Hollow painted steelwork on a wet stone polisher needs fixing points for a junction box and for a sheet hood, without opening its 5 and 6 mm walls to slurry. Every fixing point takes two M6 × 12 screws, 116 mm apart. The box weighs 1.2 kg and has a foot 4 mm thick; the hood is 2 mm thick and rests on two such points on top of a section 150 mm wide. Three are used on each machine, 120 a year.

A thread cut straight into the wall would be short and would let water into the section. A pad welded on the outside avoids both.

It is 12 mm thick, so the screws enter it by 8 mm under the box's foot and 10 mm under the hood, and stop short of the wall behind. At 150 × 80 mm it leaves 17 mm beyond each hole's centre. On the 150 mm section its short side lies across, which leaves room for a weld all round.

The plate is laser-cut from S235, drilled and tapped, and painted with the frame. One shape serves all three places.

The part in OpenSCAD (millimetres):

```openscad
// Box pad.

$fn = 96;

PLATE_T = 12;
BOX_SCREWS = [[0, -58], [0, 58]];
eps = 0.01;

module block(x0, x1, y0, y1, z0, z1) {
    translate([x0, y0, z0])
        cube([x1 - x0, y1 - y0, z1 - z0]);
}

// Holes through the plate, from its top face at z = 0.
module drill(points, diameter, depth) {
    for (p = points)
        translate([p[0], p[1], -depth - eps])
            cylinder(d = diameter, h = depth + 2 * eps);
}

module box_pad() {
    difference() {
        block(-40, 40, -75, 75, -PLATE_T, 0);
        drill(BOX_SCREWS, 6, PLATE_T);
    }
}

box_pad();
```
